Goods in an open pine display crate stand on this part, and it hangs in the crate's four walls.

- Inner faces of the walls: 392 mm apart lengthwise, 272 mm apart crosswise.
- Every wall has a groove 3.5 mm deep to receive it. The groove's width will be cut to suit this part, up to 6 mm.
- The two long walls carry it and are glued to it. The short walls only catch it, and leave it free to move up and down a little.
- The walls must close fully onto each other, whatever the cutting tolerance of this part.
- 10 kg spread evenly: sag of 3 mm at most. 20 kg: no damage.
- As light as the sag allows.
- Dry rooms, with wood moisture between 8 and 12%.
- 20,000 a year, at low cost.

Solid boards would swell and shrink across their width and strain the glued edges. Plywood hardly moves, so I saw the floor from stock sheet, as a plain rectangle.

The load goes to the long walls, so the face grain runs the short way, over the 272 mm span. Taken as simply supported at 6,000 MPa, a 4 mm sheet sags 2.1 mm under 10 kg. The next stock size down, 3 mm, would sag 4.9 mm, and a thicker sheet only adds mass. At 20 kg the stress is 6,800 N·mm / 1,061 mm³ = 6.4 MPa, far below plywood's strength.

The sheet measures 398 x 278 mm. It enters each groove by 3 mm and stops 0.5 mm short of the bottom, so a slightly large sheet can't hold the walls apart. The corners stay square, as the saw leaves them.

The part in CadQuery (millimetres):

```python
"""Floor."""

import cadquery as cq

LENGTH = 420
WIDTH = 300
BOARD_T = 7  # all pine is planed to one thickness
FLOOR_T = 4  # its face grain runs from long wall to long wall
GROOVE_DEPTH = 3.5  # for the floor, in all four walls
END_GAP = 0.5  # the floor's edges stop short, so that the walls always close
BODY_L, BODY_W = LENGTH - 2 * BOARD_T, WIDTH - 2 * BOARD_T  # over the walls
INSIDE_L, INSIDE_W = BODY_L - 2 * BOARD_T, BODY_W - 2 * BOARD_T
FLOOR_L = INSIDE_L + 2 * (GROOVE_DEPTH - END_GAP)
FLOOR_W = INSIDE_W + 2 * (GROOVE_DEPTH - END_GAP)

result = cq.Workplane("XY").rect(FLOOR_L, FLOOR_W).extrude(FLOOR_T)
```
